A 35 kg vertical-shaft engine stands on a 3 mm mower deck that is too thin to carry it. Design the part between them. Datum: the engine's shaft, x rearward, y to the right.

- Engine: four M10 bolts on a 180 mm square. A 50 mm pulley hub passes through the middle; a 131 mm rim turns just below a 138 mm hole in the deck.
- Two cutter spindles, with 20 mm spigots, slide to tension their belts: x 80 to 131 at y 220, and the same turned half round. Each is clamped by a 44 mm collar on top.
- Two guide rods stand at x -5, y ±333, in 36 mm sockets. Each brings up to 190 N m, fore and aft. An 80 mm long gusset is welded behind each socket.
- Folded angles, 50 mm deep, are welded under the deck: a stringer fore and aft below each socket, at y ±318, between two braces that cross the machine and carry the load to the deck's lugs.
- A generator starts 155 mm behind the shaft on the middle line.

Vibration, wet grass. 300 a year.

One plate that reaches from rod to rod ties engine, spindles and guides together, so the cutters' belt pull stays inside it. It is 5 mm S235, laser-cut in one pass, which sets all these holes to each other. With the deck welded beneath, bolts and sockets stand on 8 mm of steel. That alone is too little for the rods: half of 190 N m on each side of a socket, over a strip 74 mm wide, gives 95 000 / (74 × 8² / 6) = 120 MPa even if plate and deck bend as one, too much beside a weld that is shaken. So the gussets spread the moment along the plate, and the stringers beneath take it. The plate lies across both stringers, which also carry the engine's weight to the braces.

It is 740 mm long across the machine, to pass under both sockets. Along most of the middle it reaches 130 mm fore and aft, short of the generator. Only round the spindle slots does it run out to 160 mm, one ear at the rear right and one at the front left, so the collars bear on plate along the whole slot.

The centre hole is 60 mm: it clears the hub by 5 mm and bridges most of the deck's large hole. The slots are 20.5 mm wide.

The model, in CadQuery:

```python
"""Engine bed."""

import cadquery as cq

SIDES = (-1, 1)  # left, right
ROTOR_BEARING = (20, 47, 14)
RAIL = 50
RAIL_Y = 385
RAIL_IN = RAIL_Y - RAIL / 2
BLOCK = (100, 50, 60)
GUIDE_X = -5
BLOCK_SHIM_T = 2
GUIDE_Y = RAIL_IN - BLOCK_SHIM_T - BLOCK[1] / 2
BED_T, BED_L, BED_END_L, BED_W, BED_WAIST, BED_EAR = 5, 260, 215, 740, 540, (160, 30)
CUT_W = 900
ROTOR_R = 230
ROTOR_Y = CUT_W / 2 - ROTOR_R
ROTOR_SLOT_XS = (80, 131)  # a spindle slides in to take its belt; even at the inner end the two rotors' blades pass 8 apart
ENGINE_BOLTS = 180
CLEAR = {3: 3.4, 5: 5.5, 6: 6.6, 8: 9, 10: 11, 12: 13.5}


def rotor_slots(body, near, far, width):
    centres = [(side * (near + far) / 2, side * ROTOR_Y) for side in SIDES]
    return body.pushPoints(centres).slot2D(far - near + width, width).cutThruAll()


def engine_bed_holes(body):
    """The holes that deck and engine bed share."""
    body = (
        body.faces(">Z")
        .workplane(origin=(0, 0, 0))
        .hole(60)
        .rarray(ENGINE_BOLTS, ENGINE_BOLTS, 2, 2)
        .hole(CLEAR[10])
        .pushPoints([(GUIDE_X, side * GUIDE_Y) for side in SIDES])
        .hole(CLEAR[10])
    )
    return rotor_slots(body, *ROTOR_SLOT_XS, ROTOR_BEARING[0] + 0.5)


ear, side = BED_EAR  # round a spindle's slot
half = [
    (BED_END_L / 2, -BED_W / 2),
    (BED_L / 2, -BED_WAIST / 2),
    (BED_L / 2, ROTOR_Y - 3 * side),
    (ear, ROTOR_Y - side),
    (ear, ROTOR_Y + side),
    (BED_END_L / 2, BED_W / 2),
]
bed = (
    cq.Workplane("XY")
    .polyline(half + [(-x, -y) for x, y in half])
    .close()
    .extrude(BED_T)
    .edges("|Z exc (>Y or <Y)")
    .fillet(20)
    .edges("|Z and (>Y or <Y)")
    .fillet(8)
)

result = engine_bed_holes(bed)
```
